Two rows of battery cells are bolted down inside a sealed steel housing. One of these parts lies across the floor under each end of the rows. Datum: the middle of the part on the floor's upper face, y along its length.

Requirements:
- Hold four M6 round weld nuts at y = ±52 and ±82 mm. Each has a 9 mm body, 9.5 mm long, under a flange 13 mm across and 1.5 mm thick.
- The rows stand on these flanges, 11.5 mm above the floor.
- The bolts end 1.5 mm above the floor, which must not be pierced.
- Carry about 130 N from the rows to the floor's edges beside the long walls. The floor is flat for 228 mm between them.
- A pressed pocket beside the part limits its width to 21 mm.
- It is welded to the floor, then coated with it.
- Yearly need: 60,000.

The rows' height less the nut's flange leaves 10 mm, and the nut's body needs 9.5 mm of it. A standard rectangular tube, 20 × 10 × 2 mm in S235, fills that height and half the weight of a solid bar is saved.

Each nut's hole, 9 mm, goes through both walls. The flange is welded on top and the lower wall steadies the body, so a tightened bolt cannot tilt it. The bolt ends inside the nut, above the unbroken floor.

At 226 mm long, the tube reaches to 1 mm from where the floor starts to bend at each wall. The weight therefore enters the floor where the wall stiffens it. With 65 N at 67 mm to each side, the bending moment is 65 × 46 = 3,000 N·mm. Across a pair of holes the section modulus is about 130 mm³, so the stress is about 23 N/mm².

Sawing and drilling are the only operations; the tube brings its shape with it.

The model, in CadQuery:

```python
"""Cross beam. Lies under the end plates of both rows, and takes their weight to the long walls.

The origin is the middle of the tube's section, 5 mm above the floor's upper face.
"""

import cadquery as cq

DEPTH = 240
WALL = 1.5
BEAM_NUT_D = 9
BACK_Y = DEPTH / 2 - WALL
CELL_H = 97
HEAT_PAD = 3
BOLT_OFF = 15
CROSS_BEAM_L, CROSS_BEAM_W, CROSS_BEAM_T, CROSS_BEAM_R = 226, 20, 2, 3
BEAM_H = 10
ROW_Y = BACK_Y - HEAT_PAD - CELL_H
BEAM_Y = ROW_Y + CELL_H / 2
BEAM_NUTS = [(0, y + off) for y in (-BEAM_Y, BEAM_Y) for off in (-BOLT_OFF, BOLT_OFF)]


def rounded(size, grow=0):
    """A bar along the beam with a section of size (x, z, corner radius), grown all round."""
    return (
        cq.Workplane("XY")
        .box(size[0] + 2 * grow, CROSS_BEAM_L, size[1] + 2 * grow)
        .edges("|Y")
        .fillet(size[2] + grow)
    )


section = (CROSS_BEAM_W, BEAM_H, CROSS_BEAM_R)
nut_holes = cq.Workplane("XY").pushPoints(BEAM_NUTS).circle(BEAM_NUT_D / 2).extrude(BEAM_H, both=True)

result = rounded(section).cut(rounded(section, -CROSS_BEAM_T)).cut(nut_holes)
```
